The front wheel arches of a small vehicle are cut in flat body panels of 2 mm aluminium, and their free edges flutter and bend when people grab them. A stiffener behind each edge is needed.
- In the panel's plane, with x to the tail and y up, the edge runs from (212, −259) through a corner at (0, 0) to (−188, −3) mm. The corner is rounded to 160 mm.
- Six M5 screws come through the panel at (−167, 29), (−128, 19), (−80, 23), (41, −22), (115, −109) and (188, −198).
- Their back can't be reached once the panel is on the vehicle.
- It must not show past the edge.
- Wheel spray and salt; left and right arches, 200 a year.

A second layer where the panel is weakest is enough. Screwed together, two 2 mm sheets are at least twice as stiff as one, and more as far as the screws stop them sliding. The same 5052 aluminium avoids a galvanic pair between the sheets. The steel screws and clinch nuts still form one with the aluminium in salt spray, held back only as long as their zinc lasts. At the first red rust on a screw or nut, the panel must come off and the screws and the strip with its nuts be renewed.

The strip is 38 mm wide and follows the arch with its centre line 25 mm from the edge. It therefore starts 6 mm back, out of sight, and has room for the screws. Its bend has a radius of 185 mm, parallel to the arch's 160. It stops 45 mm short of the lower end and 10 mm short of the front.

Six 6.4 mm holes take clinch nuts, so the screws go in from outside with one tool. The piece is flat and its holes are straight, so nuts can be pressed in from either face: one laser-cut shape serves left and right.

CAD program (CadQuery, mm):

```python
"""Front doubler."""

from math import cos, radians, tan
import cadquery as cq

CLINCH_HOLE = 6.4
SKIN = 2
DECK_Z = 518
DECK_Y = 236
CHEEK_X = -602
SHOULDER_SLOPE = 29
SHOULDER_END_Y = 290
SHOULDER_STEP_Y = 325
FLANK_X = -15  # midway between the lower ends of the front and rear arch edges
STEP_ROOT = 308
SKIRT_Z, LEG_Y, LEG_INNER, LEG_OUTER = 155, 312, 125, 187
ARCHES = {-1: dict(end=CHEEK_X + 4, top=416, knee=-412, radius=160, screws=[(-577, 447), (-539, 437), (-491, 440), (-371, 394), (-298, 306), (-226, 216)])}
DOUBLER_W, DOUBLER_IN = 38, 25


def shoulder_z(y, below=0):
    """Height of the shoulder's top, or of a face so far below it."""
    return DECK_Z - (abs(y) - DECK_Y) * tan(radians(SHOULDER_SLOPE)) - below / cos(radians(SHOULDER_SLOPE))


def band_corners(end):
    """The band round a wheel arch, on the right: its top corners and the foot of its leg. end: -1 front, 1 rear."""
    return (cq.Vector(ARCHES[end]["end"], SHOULDER_END_Y - 2, shoulder_z(SHOULDER_END_Y - 2, SKIN)),
            cq.Vector(FLANK_X + end * STEP_ROOT, SHOULDER_STEP_Y - 2, shoulder_z(SHOULDER_STEP_Y - 2, SKIN)),
            cq.Vector(FLANK_X + end * LEG_INNER, LEG_Y, SKIRT_Z))


def band_normal(end):
    tip, root, foot = band_corners(end)
    return (root - tip).cross(foot - tip).normalized() * -end


def on_band(end, x, z):
    tip, normal = band_corners(end)[0], band_normal(end)
    return cq.Vector(x, tip.y - (normal.x * (x - tip.x) + normal.z * (z - tip.z)) / normal.y, z)


def band_plane(end):
    """The band's outer face, with x to the tail and y up."""
    z_dir = band_normal(end) * -1
    return cq.Plane(on_band(end, ARCHES[end]["knee"], ARCHES[end]["top"]), cq.Vector(1, 0, 0) - z_dir * z_dir.x, z_dir)


def arch_line(end):
    arch = ARCHES[end]
    return [(FLANK_X + end * LEG_OUTER, SKIRT_Z), (arch["knee"], arch["top"]), (arch["end"], arch["top"])]


end = -1

plane = band_plane(end)


def flat(x, z):
    """A point of the band, laid flat."""
    point = plane.toLocalCoords(on_band(end, x, z))
    return cq.Vector(point.x, point.y)


toe, knee, heel = (flat(x, z) for x, z in arch_line(end))
up, out = (knee - toe).normalized(), (heel - knee).normalized()
off_up, off_out = (cq.Vector(-way.y, way.x) * end for way in (up, out))

# Centre line of the doubler, with the ends of its bend
start = toe + up * 45 + off_up * DOUBLER_IN
corner = knee + (off_up + off_out) * (DOUBLER_IN / (1 + off_up.dot(off_out)))
finish = heel - out * 10 + off_out * DOUBLER_IN
tangent = (ARCHES[end]["radius"] + DOUBLER_IN) * tan(up.getAngle(out) / 2)
bend_start, bend_end = corner - up * tangent, corner + out * tangent


def edge_points(offset):
    """Corners of one long edge, so far to the side of the centre line."""
    return [(point + way * offset).toTuple()[:2]
            for point, way in ((start, off_up), (bend_start, off_up), (bend_end, off_out), (finish, off_out))]


a, b = edge_points(DOUBLER_W / 2), edge_points(-DOUBLER_W / 2)

doubler = (
    cq.Workplane("XY")
    .moveTo(*a[0])
    .lineTo(*a[1])
    .tangentArcPoint(a[2], relative=False)
    .lineTo(*a[3])
    .lineTo(*b[3])
    .lineTo(*b[2])
    .tangentArcPoint(b[1], relative=False)
    .lineTo(*b[0])
    .close()
    .extrude(SKIN)
)
holes = (
    cq.Workplane("XY")
    .pushPoints([flat(x, z).toTuple()[:2] for x, z in ARCHES[end]["screws"]])
    .circle(CLINCH_HOLE / 2)
    .extrude(SKIN)
)

result = doubler.cut(holes)
```
